- Closes the end of a saw carriage above its beam, holds the end frame of a pleated cover, and is the face that meets the travel buffer.
- Datum: the seat of the beam's slideways, on the beam's middle line.
- Above: the carriage roof's underside at 142. At the sides: two cheeks 429 apart, which are bolted on later.
- Cover frame: two M6 screws at 131 high, ±150 from the middle.
- Buffer: 30 across, centred about 66 high near the middle; it can push with 14 kN.
- Below: rack screws reach 50 high. Worn shoes with their shims, 57 high, must slide out underneath.
- Oil inside, slurry outside.
- 120 a year.

The buffer decides the thickness. It pushes with 14 kN about 76 below the roof, where the plate is held. That is 1.06 kN m. If half the width carries it, 15 mm plate sees about 135 MPa, which S235 stands.

The lower edge is set at 58. That is 1 above the shoes and shims, so they can be changed without taking the carriage apart, and it still covers most of the buffer's face. The plate is therefore 84 high.

It is 428 wide, 0.5 short of each cheek, so that it cannot hold the cheeks off their seats on the roof. It is welded to the roof only.

The outline is a plain rectangle cut by laser. Two M6 threads for the cover frame are then drilled and tapped right through, and 15 mm gives them ample depth.

The part in CadQuery (millimetres):

```python
"""Wiper plate."""

import cadquery as cq

BOTH = (-1, 1)
TROUGH_RISE = 35
SHOE_TOP = 55
SHOE_SHIM = 2  # chosen to bed each shoe, to set the pinions' backlash and the keepers' play, and to take up wear
SHOE_SEAT = SHOE_TOP + SHOE_SHIM
ARCH_H = SHOE_SEAT + 1
BEAM_TOP = 1625
BEAM_COVER = (150, 96)  # ear_y, ear_z
CARRIAGE_GAP = 430
ROOF_Z = 1767  # underside
WIPER_T = 15


def ears(cover, rise):
    """Where a pleated cover's frame is screwed: across, and above the seat of the ways."""
    ear_y, ear_z = cover
    return [(s * ear_y, rise + ear_z) for s in BOTH]


WIPER_TOP = ROOF_Z - BEAM_TOP

plate = (
    cq.Workplane("YZ")
    .moveTo(0, (ARCH_H + WIPER_TOP) / 2)
    .rect(CARRIAGE_GAP - 2, WIPER_TOP - ARCH_H)
    .extrude(-WIPER_T)
    .pushPoints(ears(BEAM_COVER, TROUGH_RISE))
    .hole(6)  # M6 tapped
)

result = plate
```
